The fixed foot of a hanging six-axis robot arm; sizes are from its mounting face and first axis. Four M16 screws on a 292 mm square and two 12 mm pins at (146, 104) and (-146, -104) hold it to a boom. At 212 mm it takes a reducer's output: 190 mm spigot, nine M12 on 140 mm, screwed from inside, and an 8 mm clocking pin 52 mm forward. A 60 mm cable pipe is pressed in at the centre, with an M8 cable clamp 66 mm behind it. Two M8 144 mm behind the axis, 48 mm apart, hold a swing stop on top at 215 mm. A 170 x 140 mm connector plate with four M6 on 152 x 120 mm closes the back, 180 mm from the axis and centred at 100 mm. The arm tilts it with 3 kN m and twists it with 2.4 kN m. 20 a year.

The shape is a hollow bell with flanges at both ends, which suits sand-cast iron: stiff, and cheap in patterns at this number. One core forms the inside and comes out through the open sole and the connector window.

The foot is 343 mm square and 22 mm thick under the screw heads. Tilting loads an M16 most when the arm leans toward a corner, across the square's 413 mm diagonal: 3,000 / 0.413 = 7.3 kN, which is light for that size. The walls are about 16 mm at the flats and have 2° draft.

The top flange is milled on both sides to 22 mm, so the M12 heads sit square. The spigot recess is 3 mm deep and centres the reducer. The clocking pin stands in a slot that points at the axis, so it can't fight the spigot. The two 12 mm pins would fight each other in plain round holes: they are 359 mm apart, and a few hundredths of error between base and boom would keep the arm from seating. So the hole at (-146, -104) is a slot that points at the other pin, 12.03 mm wide and 13 mm long, which leaves the pin 0.5 mm each way.

Sole and top carry 3 mm of stock for milling. The connector face has 1° draft, so it carries 5.4 mm at the sole and 2.3 mm at its top edge.

The model, in CadQuery:

```python
"""Base, drawn standing on its mounting face at z = 0, with x forward; in use it hangs from that face."""

import math
import cadquery as cq

PITCH = {6: 1, 8: 1.25}
CLEAR = {12: 13.5, 16: 17.5}
SLOT_PLAY, SLOT_RUN = 0.03, 1  # a pin beside a spigot or another pin stands in a slot that points at it, with this room across and along
CLOCKING_D, LOCATING_D = 8, 12
CLOCKING_IN, LOCATING_IN = 20 / 2 + 1, 30 / 2 + 1  # depths of their blind holes
DRAFT = 2  # degrees, on castings
STOCK = 3  # machining stock on castings
LEAD = 0.6  # lead-in chamfer of seats and spigots
OUT_D, OUT_PCD, OUT_N, OUT_M = 190, 140, 9, 12  # the reducer's output face
CLOCKING_INSET = 18  # of the pin in each output face, from its screws' circle
BASE_SIDE, BASE_FOOT, BASE_BOLTS, BASE_H, BASE_DECK = 343, 22, 292, 215, 190
BASE_PIN = (146, 104)  # it and its opposite locate the arm under the boom
BASE_BACK = -180
PANEL_Z = 100
PANEL_WINDOW = (130, 104)
PANEL_SCREWS = [(s * 76, t * 60) for s in (-1, 1) for t in (-1, 1)]
STOP_R = 144  # from the axis to the middle of the swing stop
STOP_SCREWS = [(0, -24), (0, 24)]
STOP_M = 8
BASE_CLAMP = (-66, 0, BASE_DECK)


def spun(profile):
    """A (radius, height) profile revolved about z."""
    return cq.Workplane("XZ").polyline(profile).close().revolve(360, (0, 0, 0), (0, 1, 0))


def disc(plane, origin, d, length):
    return cq.Workplane(plane, origin=origin).circle(d / 2).extrude(length)


def seat(z, d, depth):
    """A recess in a face at z, with its lead-in chamfer."""
    r = d / 2
    return spun([(0, z - depth), (r, z - depth), (r, z - LEAD), (r + LEAD, z), (0, z)])


def drafted(width, height, corner, up, x=0, draft=DRAFT):
    """A cast mass, drawn up from its outline on the sole, with rounded edges."""
    outline = cq.Sketch().rect(width, height).vertices().fillet(corner)
    return (
        cq.Workplane("XY", origin=(x, 0, -STOCK))
        .placeSketch(outline)
        .extrude(up, taper=draft)
        .faces(">Z")
        .edges()
        .fillet(4)
    )


def tap(plane, places, m, depth):
    """Blind threads, with the tap drill running on under them."""
    core = (m - PITCH[m]) / 2
    floor = depth + 2 * PITCH[m]
    hole = spun([(0, 0), (m / 2, 0), (m / 2, -depth), (core, -depth), (core, -floor), (0, -floor - 0.6 * core)]).val()
    return cq.Workplane(plane).pushPoints(places).eachpoint(lambda loc: hole.moved(loc), True)


# skin
flats = (
    cq.Workplane("XY", origin=(0, 0, -STOCK))
    .rect(BASE_SIDE - 7, BASE_SIDE - 7)
    .extrude(BASE_H + 20, taper=DRAFT)
)  # four flats
foot = drafted(BASE_SIDE, BASE_SIDE, 22, BASE_FOOT + 2 * STOCK)
box_x0, box_x1 = BASE_BACK - 5.5, -110
connector_box = drafted(box_x1 - box_x0, 192, 12, PANEL_Z + 82, x=(box_x0 + box_x1) / 2, draft=1)
skin = (
    spun([(0, -STOCK), (181, -STOCK), (163, BASE_H - 6), (159, BASE_H + STOCK), (0, BASE_H + STOCK)])
    .intersect(flats)
    .union(foot)
    .union(connector_box)
)

# room
window = (
    cq.Workplane("YZ", origin=(-110, 0, PANEL_Z))
    .rect(*PANEL_WINDOW)
    .extrude(-110)
    .edges("|X")
    .fillet(10)
)
room = spun([(0, -30), (152, -30), (152, 0), (146, BASE_DECK - 18), (131, BASE_DECK - STOCK), (50, BASE_DECK - STOCK), (48, BASE_DECK + 5),
             (27, BASE_DECK + 5), (27, BASE_H + 30), (0, BASE_H + 30)]).union(window)

# machined seats
base = (
    skin.cut(room)
    .cut(disc("XY", (0, 0, 0), 520, -30))  # sole
    .cut(disc("XY", (0, 0, BASE_H), 340, 30))  # top
    .cut(seat(BASE_H, OUT_D, 3))  # output
    .cut(disc("XY", (0, 0, BASE_DECK), 176, -30))  # screws
    .cut(seat(BASE_H - 3, 60, BASE_H - BASE_DECK))  # pipe
    .cut(disc("YZ", (BASE_BACK, 0, PANEL_Z), 320, -30))  # panel
)

# feet
base = (
    base.copyWorkplane(cq.Workplane("XY", origin=(0, 0, BASE_FOOT + STOCK)))
    .rarray(BASE_BOLTS, BASE_BOLTS, 2, 2)
    .cboreHole(CLEAR[16], 32, STOCK)
)

# output screws and clocking pin
output = cq.Workplane("XY", origin=(0, 0, BASE_H - 3))
base = (
    base.copyWorkplane(output)
    .polarArray(OUT_PCD / 2, 0, 360, OUT_N)
    .hole(CLEAR[OUT_M], BASE_H - BASE_DECK)
)
base = (
    base.copyWorkplane(output)
    .moveTo(OUT_PCD / 2 - CLOCKING_INSET, 0)
    .slot2D(SLOT_RUN + CLOCKING_D + SLOT_PLAY, CLOCKING_D + SLOT_PLAY)
    .cutBlind(-CLOCKING_IN)
)

# locating pins
sole = cq.Workplane("XY")
base = base.copyWorkplane(sole).moveTo(*BASE_PIN).circle(LOCATING_D / 2).cutBlind(LOCATING_IN)
base = (
    base.copyWorkplane(sole)
    .moveTo(-BASE_PIN[0], -BASE_PIN[1])
    .slot2D(SLOT_RUN + LOCATING_D + SLOT_PLAY, LOCATING_D + SLOT_PLAY, math.degrees(math.atan2(BASE_PIN[1], BASE_PIN[0])))
    .cutBlind(LOCATING_IN)
)  # its opposite, at (-146, -104)

# threads
stop_face = cq.Plane((-STOP_R, 0, BASE_H), (1, 0, 0), (0, 0, 1))
clamp_face = cq.Plane(BASE_CLAMP, (1, 0, 0), (0, 0, -1))
panel_face = cq.Plane((BASE_BACK, 0, PANEL_Z), (0, -1, 0), (-1, 0, 0))
base = (
    base.cut(tap(stop_face, STOP_SCREWS, STOP_M, 15))
    .cut(tap(clamp_face, [(0, 0)], 8, 14))
    .cut(tap(panel_face, PANEL_SCREWS, 6, 2.2 * 6))
)

result = base
```
